- A double gear for three kinds of small gearbox in one robot: wheel drive, suction roller and side brush.
- Turns on a fixed steel pin, 2 mm across. Datum: pin axis, z = 0 at the lower thrust face; the upper one is at z = 8.2. Both faces are about 4.5 mm across.
- Driven by an acetal pinion: module 0.5, 12 teeth, shift +0.3, centre distance 14.5, present from z = -0.3 to 3.5.
- Drives an acetal wheel, module 0.6, shift -0.3, from z = 4 to 8: either 49 teeth at 18.3 mm or 41 teeth at 15.9 mm.
- Pressure angle 20 degrees.
- Highest speed about 2,500 rpm; highest tooth force on the driven wheel 21 N, at a jam.
- Greased once, for life; should run quietly.
- 400,000 a year.

The centre distances settle the teeth: 46 of module 0.5 below and 12 of module 0.6 above, with shifts opposite to their partners'. One gear then serves all three gearboxes, and 400,000 a year share one mould design.

Both partners are acetal, so I mould this gear in PA6. Unlike plastics wear less on each other and run more quietly. At 21 N the small teeth see 21 / (4 × 0.6 × 0.3) = 29 MPa at the root, below nylon's yield even when damp. That sum counts on rounded roots; at sharp ones nylon cracks under repeated load. So both sets of teeth have a root radius of 0.12 mm. It climbs 0.11 mm up the flanks, and the partners' tips stay at least 0.15 mm clear of the roots, so they pass above it.

The wheel is 3 mm wide and the pinion 4.8, 7.8 in all, which leaves 0.4 mm of end play. The pinion's teeth start 0.8 below the driven wheel with the gear midway in that play, and 0.6 at its upper end, so that wheel clears the larger teeth.

A recess from below thins the wheel's web to 2 mm, close to the 1.8 mm rim, so the gear shrinks evenly and stays round. The bore is 2.15 mm with a lead-in for the pin.

The part in CadQuery (millimetres):

```python
"""First cluster. Here z = 0 is the wheel's underside; midway in its end play it stands 0.2 above the lower thrust face."""

import math
import cadquery as cq

WALL = 2
LEAD_IN = 0.3
PRESSURE_ANGLE, BACKLASH = 20, 0.08
ROOT_R = 0.12  # at the foot of each flank, since a sharp corner would notch the nylon
WHEEL_1 = (0.5, 46, -0.3)
PINION_2 = (0.6, 12, 0.3)
FIRST_FACES = (3, 4.8)
GEAR_PIN = 2
THRUST_R = 2.2


def polar(r, angle):
    return r * math.cos(math.radians(angle)), r * math.sin(math.radians(angle))


def bore(d, mouth, end):
    """The room of a hole with a lead-in."""
    profile = [(0, mouth), (d / 2 + LEAD_IN, mouth), (d / 2, mouth + LEAD_IN), (d / 2, end), (0, end)]
    return cq.Workplane("XZ").polyline(profile).close().revolve(360, (0, 0, 0), (0, 1, 0))


def teeth(module, count, shift):
    """An involute spur gear's outline, with one tooth on +x."""
    press = math.radians(PRESSURE_ANGLE)
    pitch = module * count / 2
    base, root, tip = pitch * math.cos(press), pitch - module * (1.25 - shift), pitch + module * (0.95 + shift)

    def half(r):
        roll = math.acos(min(base / r, 1))
        return math.degrees((math.pi / 2 + 2 * shift * math.tan(press) - BACKLASH) / count + math.tan(press) - press - math.tan(roll) + roll)

    radii = (root, (max(base, root) + tip) / 2, tip) if base - root < 0.4 * module else (base, (base + tip) / 2, tip)
    foot, middle, _ = radii
    outline = cq.Workplane("XY").moveTo(*polar(root, -half(root)))
    for k in range(count):
        at = 360 * k / count
        if k:
            outline = outline.lineTo(*polar(root, at - half(root)))
        if foot > root:
            outline = outline.lineTo(*polar(foot, at - half(foot)))
        outline = (
            outline.threePointArc(polar(middle, at - half(middle)), polar(tip, at - half(tip)))
            .lineTo(*polar(tip, at + half(tip)))
            .threePointArc(polar(middle, at + half(middle)), polar(foot, at + half(foot)))
        )
        if foot > root:
            outline = outline.lineTo(*polar(root, at + half(root)))
    face = cq.Face.makeFromWires(outline.close().val())
    return face.fillet2D(ROOT_R, [v for v in face.Vertices() if v.Center().Length < root + 0.01])


def spur(gear, width):
    return cq.Workplane(obj=cq.Solid.extrudeLinear(teeth(*gear), cq.Vector(0, 0, width)))


def web_recess(gear, hub_r, depth):
    """Thins a wheel between hub and rim, from its underside."""
    return cq.Workplane("XY").circle(gear[0] * (gear[1] / 2 - 1.55) - 1.8).circle(hub_r).extrude(depth)


wheel = WHEEL_1
pinion = PINION_2
faces = FIRST_FACES

result = (
    spur(wheel, faces[0])
    .union(spur(pinion, faces[1]).translate((0, 0, faces[0])))
    .cut(web_recess(wheel, THRUST_R + 0.6, faces[0] - WALL))
    .cut(bore(GEAR_PIN + 0.15, 0, sum(faces)))
)
```
